Each large joint of a robot arm has a round housing, open at one end, with a circuit board and loose wires inside. We need the lid.

Measure z along the joint's axis from the joint's centre, and angles from the housing's high side.

- The housing is 115 mm across. Its rim lies in a plane tilted by 21°, which crosses the axis at z = 38.
- A 3 mm foam strip on the rim is to be pressed to 2.
- Four M3 threaded standoffs end at radius 50: at z = 56.6 for 45° and 315°, at z = 46.6 for 135° and 225°.
- Wires reach z = 54 near the axis, and 61 at radius 40 on the high side.
- IP54, knocks from people and tools, no proud screw heads. Fitters open it often.
- 12,000 a year.

The wires stand higher on one side, so the crown slopes too, by 9°. A level crown at the same height, 61.5 on the axis, would touch them at radius 40.

I mould it in PC-ABS, which takes knocks, with a 2.2 mm wall and 1.5° of draft. The mould parts at the slanted rim. There a lip reaches 0.5 mm past the housing's edge with 0.4 mm of play, and hides the foam. A bead round the rim, 5 mm high, gives that lip its 1.3 mm of wall; the plain side wall would leave none.

The four screws sit in notches that are open to the side, so their heads are sunk and a key still reaches them. Each notch has a 2.2 mm floor that lands on its standoff. This stop, and not the screw's torque, sets the foam's squeeze. The top edge is rounded to 9 mm for the people who work beside it.

CAD program (CadQuery, mm):

```python
"""Large cap."""

import math
import cadquery as cq

CLEARANCE = {3: 3.4}

r = 57.5
rim, rim_slope, top, top_slope, crown, edge, cap_draft, cap_wall = 37.5, 21, 61.5, 9, 900, 9, 1.5, 2.2
post_r, posts = 50, {45: 25, 135: 15, 225: 15, 315: 25}  # angle: height of the standoff under the cap
plate_z, plate_t = 21, 3

RIM_STEP = 0.5
GASKET_FITTED = 2
BEAD_OUT, BEAD_HIGH, LIP_GAP, NOTCH_R, NOTCH_FLOOR = 1.7, 5, 0.4, 3.6, 2.2
BOARD = 1.6
BOARD_STANDOFF = 6


def tan(degrees):
    return math.tan(math.radians(degrees))


def polar(radius, angle):
    return radius * math.cos(math.radians(angle)), radius * math.sin(math.radians(angle))


def taper(radius, start, stop, draft, at=(0, 0)):
    """A round core that narrows from start to stop."""
    return (
        cq.Workplane("XZ", origin=(*at, 0))
        .polyline([(0, start), (radius, start), (radius - abs(stop - start) * tan(draft), stop), (0, stop)])
        .close()
        .revolve(360, (0, 0, 0), (0, 1, 0))
    )


def above(z, slope, offset=0):
    """All that lies over a slanted plane."""
    plane = cq.Plane(origin=(0, 0, z), xDir=(1, 0, tan(slope)), normal=(-tan(slope), 0, 1))
    return cq.Workplane(plane).workplane(offset=offset).rect(400, 400).extrude(200)


def cap_cone(radius, draft):
    """A drafted round body that has this radius all round the slanted rim."""
    return taper(radius + rim * tan(draft), 0, top + 25, draft, at=(r * tan(rim_slope) * tan(draft), 0))


def cap_dome(inset):
    reach = r + 10
    sag = reach ** 2 / (2 * crown)
    side = cq.Plane(origin=(0, 0, top), xDir=(1, 0, tan(top_slope)), normal=(0, -1, 0))
    over = (
        cq.Workplane(side)
        .center(0, -inset)
        .moveTo(0, 0)
        .lineTo(0, 50)
        .lineTo(reach + 10, 50)
        .lineTo(reach, -sag)
        .bezier([(reach, -sag), (reach / 2, 0), (0, 0)])
        .close()
        .revolve(360, (0, 0, 0), (0, 1, 0))
    )
    return (
        cap_cone(r + 0.4 - inset, cap_draft)
        .cut(over)
        .faces(">Z")
        .edges()
        .filter(lambda e: e.Length() > 100)
        .fillet(edge - inset)
    )


def cap_seat(angle):
    return plate_z + plate_t + BOARD_STANDOFF + BOARD + posts[angle] + NOTCH_FLOOR


def screw_notch(angle, radius, floor):
    wide = radius + 20 * tan(5)
    return (
        cq.Workplane("XY", origin=(*polar(post_r + 7, angle), floor))
        .slot2D(14 + 2 * radius, 2 * radius, angle)
        .workplane(offset=20)
        .slot2D(14 + 2 * wide, 2 * wide, angle)
        .loft(ruled=True)
    )


def cap_outside():
    bead = (
        cap_cone(r + BEAD_OUT, 2)
        .cut(above(rim + BEAD_HIGH, rim_slope))
        .faces(">Z")
        .edges()
        .fillet(1.2)
    )
    outside = cap_dome(0).union(bead).intersect(above(rim, rim_slope))
    for angle in posts:
        outside = outside.cut(screw_notch(angle, NOTCH_R, cap_seat(angle)))
    return outside


def cap_inside():
    inside = (
        cap_cone(r + LIP_GAP, 2)
        .cut(above(rim + RIM_STEP, rim_slope, GASKET_FITTED))
        .union(cap_dome(cap_wall))
    )
    for angle in posts:
        seat = cap_seat(angle)
        post = screw_notch(angle, NOTCH_R + 1.5, seat - NOTCH_FLOOR).intersect(cap_cone(r - 1, cap_draft))
        hole = taper(CLEARANCE[3] / 2 + 0.1, seat - NOTCH_FLOOR - 1, seat, 1.5, at=polar(post_r, angle))
        inside = inside.cut(post).union(hole)
    return inside


result = cap_outside().cut(cap_inside())
```
